Magnetic flux from a 250 A conductor passes through a core that opens in two; this is the half inside the coil. Measure from the centre of the plane where the halves meet, z up.
- Upper half: two poles, each 4.8 x 16 mm, at |x| 17.9 to 22.7.
- Coil: closed round the yoke, with a bore 5.8 high and 17.0 deep centred at z -20.1; insulating film takes 0.2 of it on every side.
- Supports: two ribs at x ±15, with notches 16.6 wide, their floors at z -22.5; end guides at |x| 23.0.
- Duty: 0.5 V at 50 Hz from about 50 turns, well below saturation.
- Each joint may open no more than 0.003 mm.
- Quantity: 100,000 a year.

A thin gap costs more magnetising current than much of the steel, so the joint decides the process. Grain-oriented strip is wound into a ring, annealed, bonded and cut; the flux then follows the grain all the way round. The cut faces are ground and lapped, both poles to one plane within 0.001 mm, and the half stays with its mate from the same ring.

Seventeen laps of 0.27 mm make the 4.8 mm build and hold 73 mm² of steel. Flux density is 0.5 / (4.44 x 50 x 50 x 73e-6) = 0.62 T, against saturation near 1.7 T.

The half is 45.4 mm wide and 22.5 mm high. Its corners have a 2 mm inside radius, because strip can't be wound round a sharp one. That makes 6.8 mm outside and leaves the underside flat to x 15.9, so the ribs at x 15 bear on flat steel. The unground sides keep 0.3 mm of play in notches, guides and bore.

The part in FreeCAD (millimetres):

```python
"""Lower core half. The plane where the halves meet, the brief's z 0, lies here at z 36.5."""

import FreeCAD as App
import Part
from FreeCAD import Vector

CORE_W, CORE_D, BUILD, CORE_R = 45.4, 16, 4.8, 2
CORE_Z, JOINT_Z = 14, 36.5


def rounded_block(width, bottom, radius):
    """Block up to the joint, with its two lower edges along Y rounded."""
    block = Part.makeBox(width, CORE_D, JOINT_Z - bottom, Vector(-width / 2, -CORE_D / 2, bottom))
    edges = [
        e for e in block.Edges
        if abs(e.CenterOfMass.z - bottom) < 0.01 and abs(e.CenterOfMass.x) > width / 2 - 0.01
    ]
    return block.makeFillet(radius, edges)


core = rounded_block(CORE_W, CORE_Z, CORE_R + BUILD)
core = core.cut(rounded_block(CORE_W - 2 * BUILD, CORE_Z + BUILD, CORE_R))

result = core.removeSplitter()
Part.show(result)
```
